Your part is a robot's forearm, which rolls about its own length and carries the wrist. x runs along the roll axis from the elbow's axis; y is left.

At x 412 it bolts to a reducer ring of 190: spigot 158 x 4, then a bearing plate of the same diameter, 15 thick; twelve M6 on 176. The wrist bends about a crosswise axis at x 1,025 and straddles the forearm's end. It swings 125 degrees either way, and between its cheeks its housing passes 63 from that axis, or 88 to the right of y -27. On the right its reducer seats at y -62: flange 160, pilot 126 x 12, eight M8 on 144. On the left it rides on a bearing of 60 bore, 10 wide, from y 58. The bearing's inner ring stands against a seal sleeve of the same bore, 12 long, from y 46.

A drive tube of 32 runs inside, with a 47 x 9 bearing at x 968, and meets mitre gears at the wrist's centre. From there a cross shaft leaves to the left on two 28 x 7 bearings, at y 41 and 58. The drive tube's bearing goes in from the front, at x 1,079, and a rubber cap of 52 x 7 closes that opening. A hose clamp of 100 bore and 44 width sits at x 735.

Worst loads are 2.9 kN across at the bend axis and 670 N m of roll. The elbow feels every kilogram. Grease inside, splash outside. 120 a year.

Weight far from the elbow is the main cost here, and the shafts need a hollow. A tube cast in A356 on one core answers both.

From the 192 root it tapers as a cone to 100 at x 700, stays cylindrical for the hose clamp, and slims to 90 by x 900. The tube's wall is 10. The highest bending comes near x 645: 2,900 x 380 / 63,400 = 17 MPa. That is low, so stiffness and sound casting set the wall, not strength.

The end is a crosswise barrel of 61 radius that holds the mitre gears. On its right it widens to a flange of 84 radius for the reducer. On its left it ends in a stub for the wrist's bearing, which also holds the cross shaft's bearings. A web with a 40 hole stands just behind the drive tube's bearing.

The casting is milled from both ends and both sides, so that the roll and bend axes cross truly.

The model, in CadQuery:

```python
"""Forearm."""

import math
import cadquery as cq

X, Y, Z = cq.Vector(1, 0, 0), cq.Vector(0, 1, 0), cq.Vector(0, 0, 1)
HERE = cq.Plane.XY()
PITCH = {6: 1.0, 8: 1.25}
TAP_DRILL = {6: 5.0, 8: 6.8}
CROSS_CLIP_GROOVE, CROSS_CLIP_WIDTH = 29.4, 1.2
GROOVE_PLAY = 0.1
DRILL_POINT, JIG_DRILL_POINT = 140, 118
LEAD_IN = 0.8  # chamfer at the mouth of every seat
SNUG = 0.01  # the interference of a ball bearing's ring, k5 and N7
PLAY = 0.04
STOCK = 3  # machining stock on castings


def face(origin, out, along):
    return cq.Plane(origin=origin, xDir=along, normal=out)


FOREARM = 1025
BEND_CIRCLE, BEND_COUNT, BEND_SCREW, BEND_PILOT, BEND_PILOT_L = 144, 8, 8, 126, 12  # size 40
ROLL_D = 158
ROLL_RING_D = 190
ROLL_L = 48
ROLL_SPIGOT = 4
ROLL_RING_CIRCLE, ROLL_RING_COUNT = 176, 12
BEND_MITRE_BACK = 48  # from the apex to the end of its bore
TUBE_BEARING_D, TUBE_BEARING_WIDTH = 47, 9
CROSS_BEARING_D, CROSS_BEARING_WIDTH = 28, 7
YOKE_BEARING_BORE = 60
CASE_FRONT_X = 352
ROLL_WALL = 12
ROLL_X = CASE_FRONT_X + ROLL_WALL
FOREARM_X = ROLL_X + ROLL_L
FOREARM_LINE = [(FOREARM_X + 24, ROLL_RING_D / 2), (505, 77), (575, 61), (645, 52), (700, 50)]  # (x, radius) of the cone
COLLAR_X, TUBE_R, NECK_X, NECK_R, FOREARM_WALL, ROOT_R = 735, 50, 900, 45, 10, ROLL_RING_D / 2 + 1
BARREL_R, BARREL_ROOM_R, BARREL_Y, BARREL_ROOM_Y, BEND_FLANGE_R, BEND_SEAT_Y, STUB_Y = 61, 49, 46, 37, 84, -62, 69
BEARING_PLATE_T, END_CAP_D, END_CAP_T = 15, 52, 7
ROOT_AT = face((FOREARM_X, 0, 0), -X, Y)
FRONT_BEARING_X = FOREARM - BEND_MITRE_BACK - TUBE_BEARING_WIDTH
FRONT_X = FOREARM + 54
FRONT_AT = face((FRONT_X, 0, 0), X, Y)
FOREARM_WEB, FOREARM_WEB_HOLE = 8, 40
BEND_AT = face((FOREARM, BEND_SEAT_Y, 0), -Y, X)
CROSS_SEAT_Y, CROSS_OUTER_Y, CROSS_HOLE = 41, 58, 23
CIRCLIP_Y = CROSS_OUTER_Y + CROSS_BEARING_WIDTH
STUB_AT = face((FOREARM, STUB_Y, 0), Y, X)
STUB_D, STUB_L, STUB_CLEAR_D = YOKE_BEARING_BORE + SNUG, STUB_Y - BARREL_Y, 2 * BARREL_R + 4
COLLAR_W = 44


def outline(points):
    """A polygon; a third number rounds that corner."""
    sketch = cq.Sketch().polygon([p[:2] for p in points + points[:1]])
    for u, v, radius in (p for p in points if len(p) > 2):
        sketch = sketch.reset().vertices(cq.selectors.NearestToPointSelector((u, v, 0))).fillet(radius)
    return sketch.reset()


def spin(points, at=HERE):
    """Revolves an outline of (radius, height) about the plane's z."""
    plane = cq.Plane(origin=at.origin, xDir=at.xDir, normal=at.yDir * -1)
    return cq.Workplane(plane).placeSketch(outline(points)).revolve(360, (0, 0, 0), (0, 1, 0))


def machine_face(at, d):
    return cq.Workplane(at).circle(d / 2).extrude(4 * STOCK)


def bore(at, steps):
    """A stepped bore: (diameter, depth, lead-in) from the mouth down."""
    points, top = [(0, 0)], 0
    for d, depth, lead in steps:
        if lead:
            points.append((d / 2 + lead, -top))
        points += [(d / 2, -top - lead), (d / 2, -depth)]
        top = depth
    return spin(points + [(0, -top)], at)


def tapped(at, circle, count, size, depth):
    """A bolt circle that straddles the x axis. Threads stand at their major diameter."""
    r, end = TAP_DRILL[size] / 2, depth + 3 * PITCH[size]  # three pitches past a blind thread
    tip = r / math.tan(math.radians(DRILL_POINT / 2))
    cutter = spin([(0, 0), (size / 2, 0), (size / 2, -depth), (r, -depth), (r, -end), (0, -end - tip)]).val()
    return (
        cq.Workplane(at)
        .polarArray(circle / 2, 180 / count, 360, count)
        .eachpoint(lambda loc: cutter.moved(loc), True)
    )


def home_mark(spot, out):
    """A drilled dot. Two face each other across each joint when it stands at zero; the encoder gives the angle within that motor turn."""
    r, depth = 2, 2.5
    tip = r / math.tan(math.radians(JIG_DRILL_POINT / 2))
    return spin([(0, 0), (r, 0), (r, -depth), (0, -depth - tip)], face(cq.Vector(*spot) + out, out, X))


def forearm_flow(less, start, end):
    """Revolves the cone and the slim tube, thinner by less; start and end are the points that close the outline."""
    cone = [(x, r - less) for x, r in FOREARM_LINE]
    return (
        cq.Workplane("XY")
        .polyline(start + cone[:1])
        .spline(cone[1:], tangents=[(1, -0.05), (1, 0)], includeCurrent=True)
        .lineTo(COLLAR_X + COLLAR_W, TUBE_R - less)
        .spline([(NECK_X, NECK_R - less)], tangents=[(1, 0), (1, 0)], includeCurrent=True)
        .polyline(end, includeCurrent=True)
        .close()
        .revolve(360, (0, 0, 0), (1, 0, 0))
    )


BARREL_AT = face((FOREARM, 0, 0), Y, X)


def forearm_outside():
    seat, stub = BEND_SEAT_Y - STOCK, YOKE_BEARING_BORE / 2 + STOCK
    flow = forearm_flow(0, [(FOREARM_X - 6, 0), (FOREARM_X - 2, ROOT_R)], [(FOREARM, NECK_R), (FOREARM, 0)])
    barrel = spin(
        [
            (0, seat - 3),
            (BEND_FLANGE_R, seat + 1),
            (BEND_FLANGE_R, -43, 4),
            (BARREL_R, -28, 6),
            (BARREL_R, BARREL_Y + 1.5, 6),
            (stub, BARREL_Y + STOCK, 2),
            (stub, STUB_Y + 2),
            (0, STUB_Y + 4),
        ],
        BARREL_AT,
    )
    return flow.union(barrel)


def forearm_room():
    web, mouth = FRONT_BEARING_X - FOREARM_WEB, ROLL_D / 2 - 4
    flow = forearm_flow(
        FOREARM_WALL,
        [(FOREARM_X - 8, 0), (FOREARM_X - 8, mouth), (FOREARM_X + 20, mouth)],
        [
            (web - 5, NECK_R - FOREARM_WALL),
            (web, NECK_R - FOREARM_WALL - 5),
            (web, FOREARM_WEB_HOLE / 2),
            (FOREARM + BARREL_R + 2, FOREARM_WEB_HOLE / 2),
            (FOREARM + BARREL_R + 2, 0),
        ],
    )
    barrel = spin(
        [
            (0, BEND_SEAT_Y - 8),
            (BEND_PILOT / 2 - STOCK, BEND_SEAT_Y - 8),
            (BEND_PILOT / 2 - STOCK, -52),
            (BARREL_ROOM_R, -52),
            (BARREL_ROOM_R, BARREL_ROOM_Y, 4),
            (0, BARREL_ROOM_Y),
        ],
        BARREL_AT,
    )
    return flow.union(barrel)


forearm = forearm_outside().cut(forearm_room())

# machined faces
forearm = (
    forearm.cut(machine_face(ROOT_AT, 2 * ROOT_R + 4))
    .cut(machine_face(FRONT_AT, END_CAP_D + 6))
    .cut(machine_face(BEND_AT, 2 * BEND_FLANGE_R + 4))
    .cut(machine_face(STUB_AT, YOKE_BEARING_BORE + 12))
)

# the stub for the yoke bearing
r = STUB_D / 2
forearm = forearm.cut(
    spin(
        [(r - LEAD_IN, 0), (r, -LEAD_IN), (r, -STUB_L), (STUB_CLEAR_D / 2, -STUB_L), (STUB_CLEAR_D / 2, 0)],
        STUB_AT,
    )
)

# seats
forearm = (
    forearm.cut(bore(ROOT_AT, [(ROLL_D + PLAY, ROLL_SPIGOT + BEARING_PLATE_T, LEAD_IN)]))
    .cut(bore(FRONT_AT, [(END_CAP_D, END_CAP_T, LEAD_IN), (TUBE_BEARING_D - SNUG, FRONT_X - FRONT_BEARING_X, 0)]))
    .cut(bore(BEND_AT, [(BEND_PILOT + PLAY, BEND_PILOT_L + 1, LEAD_IN)]))
    .cut(bore(STUB_AT, [(CROSS_BEARING_D - SNUG, STUB_Y - CROSS_SEAT_Y, LEAD_IN), (CROSS_HOLE, STUB_Y - BARREL_ROOM_Y + 1, 0)]))
)

# circlip groove
forearm = forearm.cut(
    cq.Workplane(face((FOREARM, CIRCLIP_Y, 0), Y, X))
    .circle(CROSS_CLIP_GROOVE / 2)
    .extrude(CROSS_CLIP_WIDTH + GROOVE_PLAY)
)

# screw holes
forearm = forearm.cut(tapped(ROOT_AT, ROLL_RING_CIRCLE, ROLL_RING_COUNT, 6, 16))
forearm = forearm.cut(tapped(BEND_AT, BEND_CIRCLE, BEND_COUNT, BEND_SCREW, 16))

# barrel ports, tapped through
for side in (1, -1):
    port = face((FOREARM, 16 * side, BARREL_R * side), Z * side, X)
    forearm = forearm.cut(cq.Workplane(port).circle(8 / 2).extrude(-(BARREL_R - BARREL_ROOM_R + STOCK)))

forearm = forearm.cut(home_mark((FOREARM_X + 8, ROOT_R, 0), Y))
forearm = forearm.cut(home_mark((FOREARM, BEND_SEAT_Y + 7, BEND_FLANGE_R), Z))

result = forearm
```
